Rain that runs down the back of a chassis's rear cross beam would enter the seam above its electrical box and run over the sockets. A shield is needed there.
- Datum: y from the chassis's middle, z from the floor, in mm.
- The cross beam's rear face is vertical, with its lower edge at z 302. The box begins there, and its rear face lies 3 further forward.
- The beam has M5 threads at y ±100 and ±300, z 311.
- Outermost sockets reach y ±314. All sockets are sealed; with their plugs they stand up to 42 proud of the box.
- Heat sinks on the box reach up to z 273 and stand 20 proud of it.
- A hood's flange covers the beam from z 339 upward.
- No load but its own weight and knocks; outdoors.
- 100 a year; removable.

Water only has to be carried past the seam and released clear of the box. Since the beam's face stands 3 mm behind the box, a flat plate does this without a fold: it hangs over the seam and leaves a 3 mm gap to the box. It doesn't keep the sockets dry: its outer face is only 6 mm behind the box, so drops still fall on the plugs and heat sinks, which stand further out. The sockets are sealed and bear that.

It is 634 mm wide, so it reaches 3 mm beyond the outermost sockets on each side. Its height is 40 mm, from z 281 to 321. The lower edge is 21 mm below the seam and 8 mm above the heat sinks; the upper edge stays 18 mm below the hood.

Laser-cut 3 mm S235 is stiff enough between screws 200 mm apart, and it is powder-coated against rain. Four 5.5 mm holes take the M5 screws. The corners are rounded.

The model, in CadQuery:

```python
"""Drip plate. Leads water past the seam between the cross beam and the box.

Drawn flat: x is the chassis's y, y is the height above the floor, and z runs rearward from the beam's face.
"""

import cadquery as cq

THIN = 3
CLEAR = {3: 3.4, 4: 4.5, 5: 5.5, 6: 6.6, 8: 9, 10: 11, 16: 17}  # clearance holes
DRIP_W, DRIP_LOW, DRIP_TOP = 634, 281, 321
DRIP_SCREWS = [(y, 311) for y in range(-300, 301, 200)]

plate = (
    cq.Workplane("XY")
    .box(DRIP_W, DRIP_TOP - DRIP_LOW, THIN, centered=(True, False, False))
    .translate((0, DRIP_LOW, 0))
    .edges("|Z and <Y")
    .fillet(8)
    .edges("|Z and >Y")
    .fillet(3)
    .faces(">Z")
    .workplane(origin=(0, 0, 0))
    .pushPoints(DRIP_SCREWS)
    .hole(CLEAR[5])
)

result = plate
```
